- Closes half of one end of a sheet hood over a turning shaft coupling. The hood is split along the shaft's vertical plane; each half needs one of these at either end.
- Datum: the underside of the hood's feet, and the vertical plane through the shaft.
- It fits inside the hood half: a vertical wall 128 mm from the plane up to 268 mm, a slope to 69 mm from the plane at 348 mm, and a flat top at 348 mm. Inside bends have 2 mm radius. Below 4 mm the wall curls outward into its foot.
- The shaft's centre is 217 mm up. The shaft is 45 mm thick at one end of the hood and 35 mm at the other, and must not touch.
- The hood is 2 mm mild steel. Loads are only knocks and a leaning hand.
- 600 a year, one shape for all positions.

The hood half fixes the outline, which leaves the thickness, the bottom edge and the opening for the shaft.

I cut it by laser from 2 mm mild steel. That matches the hood, so both edges melt alike when the cheek is welded in, and the hood's corners are held square. It is painted after welding. There are no bends, so the same piece serves both ends and, turned round, the other half.

The bottom edge stops 4 mm above the feet, where the wall starts to curl away and there is nothing left to weld to. The straight inner edge lies on the split plane and meets the cheek of the other half.

The shaft passes through a half-round notch of 27 mm radius. That clears the 45 mm shaft by 4.5 mm and the 35 mm one by 9.5 mm. One notch for both ends keeps it to a single part, at the price of the wider gap at the thin end.

The part in CadQuery (millimetres):

```python
"""Guard cheek, lying flat: x runs out from the split plane, y up from the underside of the hood's feet."""

import cadquery as cq

PAD_Z, BLOCK_H, MOTOR_H = 88, 54, 160
SHAFT_Z = PAD_Z + BLOCK_H + MOTOR_H
BED_L = 1312
BED_PADS = [(-BED_L / 2, -320, 92, PAD_Z), (-278, -28, 124, 85), (176, BED_L / 2, 84, PAD_Z)]  # the bed's pads: start and end along the shaft, inner edge from the shaft's plane, top
GUARD_Z = BED_PADS[1][3]
GUARD_T = 2
GUARD_BEND = 2
GUARD_NOTCH = 27
GUARD = [(156, 0), (130, 0), (130, 269), (70, 350), (0, 350)]  # x, y of the hood's outside, from the foot to the top


def guard_inside(inset):
    """The end view of half the guard, so far inside its outer face."""
    view = (
        cq.Workplane("XY")
        .polyline([(-20, -20), (GUARD[1][0], -20), *GUARD[2:4], (-20, GUARD[4][1])])
        .close()
        .offset2D(-inset)
        .extrude(GUARD_T)
        .edges("|Z")
        .filter(lambda e: e.Center().x > 0 and e.Center().y > 0)
        .fillet(GUARD_BEND + GUARD_T - inset)
    )
    quadrant = cq.Workplane("XY").box(400, 400, GUARD_T, centered=False).translate((0, 2 * GUARD_T, 0))
    return view.intersect(quadrant)


notch = cq.Workplane("XY").moveTo(0, SHAFT_Z - GUARD_Z).circle(GUARD_NOTCH).extrude(GUARD_T)
cheek = guard_inside(GUARD_T).cut(notch)

result = cheek
```
